- Leads a 1.2 mm steel rope from a winch on the lower back down over the wearer's right buttock, and spreads its pressure on the body.
- Datum: the hinge axis, which runs left to right. x is measured from the body's middle.
- Hangs on three lugs of 6 mm radius, at x = 38 to 45.5, 76.5 to 81.5 and 86.5 to 91.5, by a 3 mm pin. The last two widen to 12 mm outward of the axis, 3 mm below it. On the pin the guide swings 35 degrees toward the body and 10 away.
- The rope comes off a pulley on this axis at x = 84, 9.6 mm outward of the axis. It must leave about 200 mm lower at x = 72.
- The body lies about 12 mm inward of the axis. The guide must follow its curve, up to 8 degrees in every 27 mm.
- Rope pull: 230 N each stride, 323 N at most.
- Available pulleys: 21 mm outside, 18 mm at the groove, on bearings of 3 mm bore and 4 mm width.
- Exit eyelet: 7 mm outside, 3.5 mm long behind its flange.
- A cloth liner, 16 x 168 mm and 1 mm thick, is glued on the body's side and closes the openings under the pulleys.
- Two a year.

The guide must be stiff across the rope and soft along it. I print it in PA12, lying flat, so that the bending web follows the layers.

The web is 1.3 mm thick, under ribs at 9.2 mm pitch. Round-ended slots free it at three gaps in each 27.5 mm, and 8 degrees strain it by about 0.6 %. The ribs spread from 33 mm wide at the tip to 83 at the hinge.

Six blocks, 15 mm wide, each hold one pulley. At 323 N and 8 degrees a pulley takes 323 × 2 sin 4° = 45 N. Most blocks stand on their middle rib only, so they don't stiffen the web. The last one keeps a second rib, because the eyelet takes the rope's side pull there.

The room round each pulley is 0.6 mm, half a rope, and a roof closes the track, so a slack rope can't slip out. Four knuckles fit between and beside the lugs with 0.5 mm of play.

The thin web can be overloaded by a push at the tip, so the piece is handled by its hinge end.

The part in build123d (millimetres):

```python
"""Right guide. y points up and z outward from the body; the hinge axis lies at y = -15, z = 9.8."""

import math
from collections import namedtuple
from functools import cache
from build123d import *

BEARINGS = {"623": (3, 10, 4), "624": (4, 13, 5), "685": (5, 11, 5), "695": (5, 13, 4), "6801": (12, 21, 5), "6804": (20, 32, 7)}
ROPE = 1.2
Wheel = namedtuple("Wheel", "name bearing tread")
TREAD = 18  # fifteen rope diameters, where the rope only leans on a pulley or doesn't run over it under load
ROPE_BEND = (TREAD + ROPE) / 2
GROOVE_DEPTH = 1.5
IDLER, ENTRY_IDLER = "623", "624"
GUIDE_WHEEL = Wheel("Pulley", IDLER, TREAD)
FORK_W, FORK_SIDE, FORK_PLAY, AXLE_PLAY = 15, 0.6, 0.3, 0.3  # the room beside a pulley is half a rope
FORK_BOSS_D = {IDLER: 5, ENTRY_IDLER: 6.5}  # coned bosses lead a bearing in and touch only its inner ring
FORK_GAP, AXLE_HOLE = BEARINGS[IDLER][2] + 2 * FORK_SIDE, 3 + AXLE_PLAY
WINCH_Z = 55
SPOOL_D = 70
HINGE_Y, HINGE_Z = -15, WINCH_Z - (SPOOL_D + ROPE) / 2 - ROPE_BEND
TRACK_X, TRACK_SLANT = 84, 3.5
KNUCKLES = [(31, 37.5), (46, 52), (70, 76), (92, 98.5)]
KNUCKLE_R = 6
GUIDE_OUTER = [(17, -8), (100, -8), (91, -212), (58, -212)]
GUIDE_WAIST = (29, -115)
GUIDE_FACE, GUIDE_WEB, RIB_TOP, ROOF, TRACK_TOP = -1.5, 1.3, 4, 20.8, 22.5
FLEXURE = (5.5, 1.8)  # a round-ended slot frees the web at each of the three gaps of a pitch: 8 degrees strain it by 0.6 %
BLOCK_RELIEF = 0.8  # a block stands on its middle rib and is clear of the other two
WEB_OPENING, SIGHT_HOLE = (6.6, 23.6, 2), (5, 3)
BLOCK_PITCH, FIRST_PULLEY, GUIDE_PULLEYS, RIB_GAP = 27.5, 50, 6, 2.2
EYELET = (4, 7, 3.5)
EYELET_AT, EYELET_WALL = (14, 9), 1.5  # its flange lies so far past the last axle, and its axis so far above it
UP, DOWN = (Align.CENTER, Align.CENTER, Align.MIN), (Align.CENTER, Align.CENTER, Align.MAX)
X = Vector(1, 0, 0)
Z = Vector(0, 0, 1)


def polar(r, angle):
    return r * math.cos(math.radians(angle)), r * math.sin(math.radians(angle))


def at(point, axis=Z, side=1, x_dir=None):
    """A place with its z along axis; side -1 mirrors it to the left."""
    flip = lambda v: Vector(side * Vector(v).X, Vector(v).Y, Vector(v).Z)
    return Location(Plane(flip(point), x_dir=flip(x_dir), z_dir=flip(axis)) if x_dir else Plane(flip(point), z_dir=flip(axis)))


def outline(points, plane=Plane.XY, radius=0):
    with BuildSketch(plane) as sketch:
        with BuildLine():
            Polyline(*points, close=True)
        make_face()
        if radius:
            fillet(sketch.vertices(), radius)
    return sketch.sketch


def block(xs, ys, zs, mode=Mode.ADD):
    with Locations(tuple(sum(span) / 2 for span in (xs, ys, zs))):
        Box(*(abs(b - a) for a, b in (xs, ys, zs)), mode=mode)


def boss(point, d, height, axis=Z):
    with Locations(at(point, axis)):
        Cylinder(d / 2, height, align=UP)


def hole(point, d, depth, axis=Z):
    """A hole from point into the work; axis points out of its mouth."""
    with Locations(at(point, axis)):
        Cylinder(d / 2, depth, align=DOWN, mode=Mode.SUBTRACT)


def ring_boss(face, axis, bearing):
    """A cone that stands on a cheek, with its small end at face; axis points into the cheek."""
    r = FORK_BOSS_D[bearing] / 2
    with Locations(at(face, axis)):
        Cone(r, r + 2, FORK_SIDE + 0.1, align=UP)


def fork_slot(plane, reach, way, wheel=GUIDE_WHEEL):
    """Room for a pulley that comes in along way, with the bosses and the hole for its axle."""
    bore, _, width = BEARINGS[wheel.bearing]
    radius, gap = wheel.tread / 2 + GROOVE_DEPTH + FORK_SIDE, width + 2 * FORK_SIDE
    with Locations(at(plane.origin, plane.z_dir, x_dir=way)):
        Cylinder(radius, gap, mode=Mode.SUBTRACT)
        Box(reach, 2 * radius, gap, align=(Align.MIN, Align.CENTER, Align.CENTER), mode=Mode.SUBTRACT)
    for axis in (plane.z_dir, -plane.z_dir):
        ring_boss(plane.origin + axis * (width + FORK_PLAY) / 2, axis, wheel.bearing)
    hole(plane.origin + plane.z_dir * 13, bore + AXLE_PLAY, 26, plane.z_dir)


TRACK = Plane((TRACK_X, HINGE_Y, 0), x_dir=polar(1, -TRACK_SLANT), z_dir=Z)
GUIDE_AXLES = [TRACK.from_local_coords((0, -FIRST_PULLEY - k * BLOCK_PITCH, HINGE_Z)) for k in range(GUIDE_PULLEYS)]
GUIDE_TIP = GUIDE_AXLES[-1] - TRACK.y_dir * EYELET_AT[0] + Z * EYELET_AT[1]


@cache
def make_right_guide():
    rib_pitch, length = BLOCK_PITCH / 3, BLOCK_PITCH - RIB_GAP
    first_gap, web_top = -FIRST_PULLEY + BLOCK_PITCH / 2 + 2 * rib_pitch, GUIDE_FACE + GUIDE_WEB
    gaps, blocks = [first_gap - k * rib_pitch for k in range(3 * GUIDE_PULLEYS + 2)], [-FIRST_PULLEY - k * BLOCK_PITCH for k in range(GUIDE_PULLEYS)]
    free_ribs = [y + way * rib_pitch for y in blocks for way in (1, -1)][:-1]  # the tip's block takes the rope's side pull on two ribs
    with BuildPart() as guide:
        with BuildSketch(Plane.XY.offset(GUIDE_FACE)):
            with BuildLine():
                Polyline(*GUIDE_OUTER)
                ThreePointArc(GUIDE_OUTER[-1], GUIDE_WAIST, GUIDE_OUTER[0])
            make_face()
        extrude(amount=RIB_TOP - GUIDE_FACE, dir=Z)
        with BuildSketch(Plane(TRACK.origin, TRACK.y_dir, TRACK.x_dir)):  # the web bends between the ribs
            with Locations(*[(y, web_top + FLEXURE[1] / 2) for y in gaps]):
                SlotOverall(*FLEXURE)
                Rectangle(RIB_GAP, RIB_TOP + 2, align=(Align.CENTER, Align.MIN))
        extrude(amount=100, both=True, mode=Mode.SUBTRACT)
        with Locations(TRACK):
            with Locations(*[(0, y, web_top) for y in free_ribs]):
                Box(FORK_W + 2 * BLOCK_RELIEF, rib_pitch, RIB_TOP + 2, align=UP, mode=Mode.SUBTRACT)
            with Locations(*[(0, y, web_top + FLEXURE[1]) for y in blocks]):
                Box(FORK_W, length, TRACK_TOP - web_top - FLEXURE[1], align=UP)
            with Locations((0, first_gap - rib_pitch, web_top + FLEXURE[1])):  # the first block only leads the rope
                Box(FORK_W, 2 * rib_pitch - RIB_GAP, TRACK_TOP - web_top - FLEXURE[1], align=UP)
            with Locations((0, -110, RIB_TOP)):
                Box(FORK_GAP, 200, ROOF - RIB_TOP, align=UP, mode=Mode.SUBTRACT)
        with BuildSketch(TRACK.offset(GUIDE_FACE)):
            with Locations(*[(0, y) for y in blocks]):
                RectangleRounded(*WEB_OPENING)
        extrude(amount=GUIDE_WEB + FLEXURE[1], mode=Mode.SUBTRACT)
        gusset = Plane(TRACK.from_local_coords((0, first_gap - 1.5 * rib_pitch, 0)), TRACK.x_dir, -TRACK.y_dir)
        extrude(outline([(-FORK_W / 2 + 1, RIB_TOP - 1), (-FORK_W / 2 + 1, TRACK_TOP - 2), (-34, RIB_TOP - 1)], gusset), 2, both=True)
        with Locations(at(GUIDE_TIP, -TRACK.y_dir, x_dir=TRACK.x_dir)):
            Box(FORK_W, EYELET[1] + 2 * EYELET_WALL, EYELET[2], align=DOWN)
        hole(GUIDE_TIP, EYELET[1] + 0.2, EYELET[2], -TRACK.y_dir)
        for axle in GUIDE_AXLES:
            with Locations(at(axle, x_dir=TRACK.x_dir)):
                Box(*SIGHT_HOLE, TRACK_TOP, align=UP, mode=Mode.SUBTRACT)
            fork_slot(Plane(axle, z_dir=TRACK.x_dir), 15, -Z)
        for a, b in KNUCKLES:
            boss((a, HINGE_Y, HINGE_Z), 2 * KNUCKLE_R, b - a, X)
            block((a, b), (HINGE_Y - KNUCKLE_R + 1, HINGE_Y + KNUCKLE_R - 1), (0, HINGE_Z))
        for (_, a), (b, _), reach in zip(KNUCKLES[::2], KNUCKLES[1::2], (8, 12)):
            block((a, b), (HINGE_Y - reach, 0), (GUIDE_FACE, RIB_TOP), Mode.SUBTRACT)
        hole((100, HINGE_Y, HINGE_Z), AXLE_HOLE, 100, X)
    return guide.part


result = make_right_guide()
```
